A barbell rest has a vee-shaped cradle, and this piece forms its inner side, welded between the rest's upright plate and an outer lip. Its top starts at the plate and slopes down at 30 degrees for 72 mm to the bottom of the vee, where the lip's face crosses it and rises outward at 30 degrees; the lip is 75 mm wide and the plate at least that. A 10 mm rubber pad with a 2 mm steel liner is held on top by two M10 x 10 screws, 40 mm apart across the rest and 33.5 mm up the slope from the vee. The bar brings 1.5 kN straight down over the vee, indoors, and 1,200 are needed a year.

The screws decide this piece more than the load does. After the liner, 8 mm of each M10 screw is left to hold. A hollow tube's thin wall would give only two or three turns, so I use solid S235 flat bar, 75 x 45 mm.

Both ends are mitred at 30 degrees, so one lies flat on the upright plate and the other on the lip. The top is 72 mm long and the underside 20 mm. Two saw cuts make the whole shape.

At the plate, the bar's moment is 1,500 x 0.062 = 93 N m on a face 75 x 52 mm, or about 3 MPa. The block is stronger than it needs to be and weighs 1.2 kg, which I accept for sound threads and simple cuts.

The threaded holes are 13 mm deep, 5 mm more than the screws reach. They are blind and tapped in a jig.

The part in CadQuery (millimetres):

```python
"""Hook stub. Its top is drawn level and faces +y, 22.5 mm above the origin; x runs down the slope from the plate to the vee, and z across the rest."""

from math import radians, tan
import cadquery as cq

SMALL_W = 45
M10 = 10
HOOK_W = 75
VEE = 30
STUB_L = 72
CRADLE_PAD_L = 55
PAD_GAP = 6
PAD_PITCH_X = 40
STUB_TAP = 13
SIDES = (-1, 1)

CRADLE_SCREWS = [(i * PAD_PITCH_X / 2, 0) for i in SIDES]
PAD_AT = PAD_GAP + CRADLE_PAD_L / 2               # from the bottom of the vee
STUB_CUT = SMALL_W / 2 * tan(radians(VEE))

# Solid, to take the threads of its pad
stub = (
    cq.Workplane("XY")
    .polyline([
        (0, SMALL_W / 2),
        (2 * STUB_CUT, -SMALL_W / 2),
        (STUB_L - 2 * STUB_CUT, -SMALL_W / 2),
        (STUB_L, SMALL_W / 2),
    ])
    .close()
    .extrude(HOOK_W / 2, both=True)
    .copyWorkplane(cq.Workplane("ZX", origin=(STUB_L - PAD_AT, SMALL_W / 2, 0)))
    .pushPoints(CRADLE_SCREWS)
    .hole(M10, STUB_TAP)
)

result = stub
```
